A hinge pin is needed for the inner side of an exoskeleton's ankle, where it alone keeps the foot from moving sideways, with about 0.2 mm of play. Measured from the arm's outside face toward the foot, it passes a flanged polymer bush of 10 mm bore (0 to 4 mm), a thrust washer (to 4.5), an aluminium upright of 10 mm bore (to 8.5) and a steel gear hub of 10 mm bore (to 12.5), with which it must turn. From 13 to 17 mm lies a second bush, of 12 mm bore, and the wearer's padded ankle follows. Outside the arm there is room for a 15 mm washer with a 5.3 mm hole. Peak torque on the end stop loads the pin with 1.2 kN across its axis, in slow swings of 50°; make four a year.

The pin has to turn with the gear hub, run in two bushes and hold end to end, all within 17 mm. It is turned in one piece from 42CrMo4.

A head of 11.97 mm runs in the 12 mm bush and ends 0.3 mm short of its far side, away from the ankle. Its shoulder bears on the gear hub. The next 4 mm are 10.04 mm in diameter, a press fit in the hub. The rest is 9.97 mm, which slides through the upright and runs in the outer bush.

The shank is 12.7 mm long and stands 0.2 mm proud of the arm. A washer tightened on its end clamps the pin and not the bush, and that 0.2 mm is the side play. An M5 thread, 9 mm deep, takes the end screw.

If the bushes share the load, the smaller one sees 600 N / (10 × 4 mm) = 15 MPa, a light load for a polymer bush.

CAD program (build123d, mm):

```python
"""Inner ankle pin. Its shoulder, at z = 0, lies 12.5 mm in from the arm's outside face; +z points out toward that face."""

from collections import namedtuple
from build123d import *

PITCH = {2: 0.4, 2.5: 0.45, 3: 0.5, 4: 0.7, 5: 0.8}
LEAD_IN = 0.4
PRESS = 0.04
SLIP = 0.03
END_PLAY = 0.2
ARM_FACE = -58
ARM_WALL = 4
GEAR_ROOM = 9
FLEX_FACE = 8
ARM_BUSH = (10, 12, 4)
ANKLE_BUSH = (12, 14, 4)
SHIM_T = 0.5
ARM_BACK = ARM_FACE + ARM_WALL + GEAR_ROOM
WALL_BACK = ARM_BACK + ARM_WALL
GEAR_X = ARM_FACE + ARM_WALL + SHIM_T
LAP_T = 4
Hole = namedtuple("Hole", "at way d depth kind mouth")


def holes(places, way, d, depth, kind="drill", mouth=0):
    """Holes that enter at places and run along way. kind: drill, flat, ream, bore, tap (through) or blind (tapped); mouth: a 90 degree countersink."""
    return [Hole(Vector(at), Vector(way).normalized(), d, depth, kind, mouth) for at in places]


def core_depth(hole):
    return hole.depth + 2.5 * PITCH[hole.d]


def cut(table):
    """Cuts a table of holes into the part that is being built."""
    up = (Align.CENTER, Align.CENTER, Align.MIN)
    for hole in table:
        with Locations(Plane(hole.at, z_dir=hole.way).location):
            Cylinder(hole.d / 2, hole.depth, align=up, mode=Mode.SUBTRACT)
            if hole.kind == "blind":
                Cylinder((hole.d - PITCH[hole.d]) / 2, core_depth(hole), align=up, mode=Mode.SUBTRACT)
            if hole.mouth:
                Cone(hole.mouth / 2, hole.d / 2, (hole.mouth - hole.d) / 2, align=up, mode=Mode.SUBTRACT)


def face_of(corners):
    """A face through corners (x, y) or (x, y, radius)."""
    with BuildSketch() as sketch:
        with BuildLine():
            Polyline([c[:2] for c in corners], close=True)
        make_face()
        for corner in corners:
            if len(corner) > 2:
                fillet(sketch.vertices().sort_by_distance((*corner[:2], 0))[0], corner[2])
    face = sketch.face()
    return face if face.normal_at().Z > 0 else -face


def turned(profile):
    """The solid of revolution about z of a profile (radius, z)."""
    with BuildPart() as part:
        revolve(Plane.XZ * face_of(profile), Axis.Z)
    return part.part


Z = Vector(0, 0, 1)


def solid_of(profile):
    return turned([(0, profile[0][1]), *profile, (0, profile[-1][1])])


SHORT = 0.3  # the head ends so far short of the second bush's far side


def pin_profile(head, seat, journal, length):
    """From the shoulder at z = 0: a head (diameter, length) behind it, a pressed seat of that length, and a journal."""
    pressed, running = (journal + PRESS) / 2, (journal - SLIP) / 2
    return [(head[0] / 2, -head[1]), (head[0] / 2, 0), (pressed, 0), (pressed, seat - LEAD_IN), (running, seat), (running, length - LEAD_IN), (running - LEAD_IN, length)]


INNER_PIN_X = GEAR_X + FLEX_FACE
INNER_PIN_L, INNER_PIN_HEAD = INNER_PIN_X - ARM_FACE + END_PLAY, WALL_BACK - INNER_PIN_X - SHORT
INNER_PIN_PROFILE = pin_profile((ANKLE_BUSH[0] - SLIP, INNER_PIN_HEAD), FLEX_FACE - LAP_T, ARM_BUSH[0], INNER_PIN_L)
INNER_PIN_PROFILE[:1] = [(INNER_PIN_PROFILE[0][0] - LEAD_IN, -INNER_PIN_HEAD), (INNER_PIN_PROFILE[0][0], LEAD_IN - INNER_PIN_HEAD)]
INNER_PIN_HOLE = holes([(0, 0, INNER_PIN_L)], -Z, 5, 9, "blind")
profile = INNER_PIN_PROFILE
table = INNER_PIN_HOLE

with BuildPart() as piece:
    add(solid_of(profile))
    cut(table)

result = piece.part
```
